This vessel holds samples for ashing and acid digestion in a trace-analysis laboratory: at least 45 ml to the brim, at 1,000 °C continuously, in hot hydrochloric, nitric and sulfuric acid, with at most 50 ppm of metals in its material and a mass below 30 g. Heights are from the underside of its base. A loose 8.9 g cap, its centre of mass 55 mm up, rests on the rim on a 39.4 mm circle at 55.9 mm; its skirt hangs outside to 47.8 mm, with a bore of 42.0 mm at the lip and 41.8 mm at 53.8 mm, and must stay free if the vessel's diameter varies by 1.5%. The vessel stands on a flat shelf without tipping at 10°, and also sits in a burner triangle with a 35 mm inscribed opening; 3,000 are needed a year.

Heat, acids and purity together point to clear fused quartz, rated at 1,100 °C with 20 ppm of metals at most. At 3,000 a year I work it from 40 × 1.5 mm tube on a glass lathe, then anneal it.

The upper wall stays at tube size, which leaves 1.8 mm of play in the skirt's narrowest bore; 1.5% of scatter takes 0.6 mm of that. The rim is fire-polished to R0.6, so the cap lands on a smooth curve.

The lower 17.5 mm tapers by 19° a side and meets the triangle about 10 mm up. An R30 blend joins it to the straight wall. The floor keeps 23.7 mm of flat. With the cap on, the centre of mass is 34.8 mm up, so it tips at atan(11.8 / 34.8), nearly 19°.

The inside heel is R1.5, so residue rinses out. The cup is 56 mm high, holds 53.7 ml and weighs 23 g.

The model, in FreeCAD:

```python
"""Cup."""

from math import radians, sin, tan

import FreeCAD as App
import Part
from FreeCAD import Vector

WALL = 1.5  # of the tube; the floor is as thick
RIM_R = 0.6  # fire-polished edges
CUP_D = 40
CUP_H = 56
TAPER_H = 17.5
TAPER_ANGLE = 19
KNEE_R = 30  # blend from the taper into the tube
HEEL_R = 3
HEEL = (CUP_D / 2 - TAPER_H * tan(radians(TAPER_ANGLE)), 0, HEEL_R)
KNEE = (CUP_D / 2, TAPER_H, KNEE_R)
CUP_OUTSIDE = [(0, 0, 0), HEEL, KNEE, (CUP_D / 2, CUP_H, RIM_R)]
CUP_INSIDE = [
    (0, WALL, 0),
    (HEEL[0] - WALL * tan(radians(90 - TAPER_ANGLE) / 2), WALL, HEEL_R - WALL),
    (CUP_D / 2 - WALL, TAPER_H + WALL * tan(radians(TAPER_ANGLE) / 2), KNEE_R - WALL),
    (CUP_D / 2 - WALL, CUP_H, RIM_R),
]


def half_section(outside, inside):
    """The wall between two rows of rounded corners."""
    corners = outside + inside[::-1]
    points = [Vector(r, 0, z) for r, z, _ in corners]
    edges = []
    first = last = points[0]  # a sharp corner on the axis
    for i in range(1, len(corners)):
        point = points[i]
        radius = corners[i][2]
        if radius:
            back = (points[i - 1] - point).normalize()
            ahead = (points[(i + 1) % len(points)] - point).normalize()
            half = back.getAngle(ahead) / 2
            start = point + back * (radius / tan(half))
            end = point + ahead * (radius / tan(half))
            middle = point + (back + ahead).normalize() * (radius / sin(half) - radius)
            edges.append(Part.LineSegment(last, start).toShape())
            edges.append(Part.Arc(start, middle, end).toShape())
            last = end
        else:
            edges.append(Part.LineSegment(last, point).toShape())
            last = point
    edges.append(Part.LineSegment(last, first).toShape())
    return Part.Face(Part.Wire(edges))


cup = half_section(CUP_OUTSIDE, CUP_INSIDE).revolve(Vector(0, 0, 0), Vector(0, 0, 1), 360)

result = cup
Part.show(result)
```
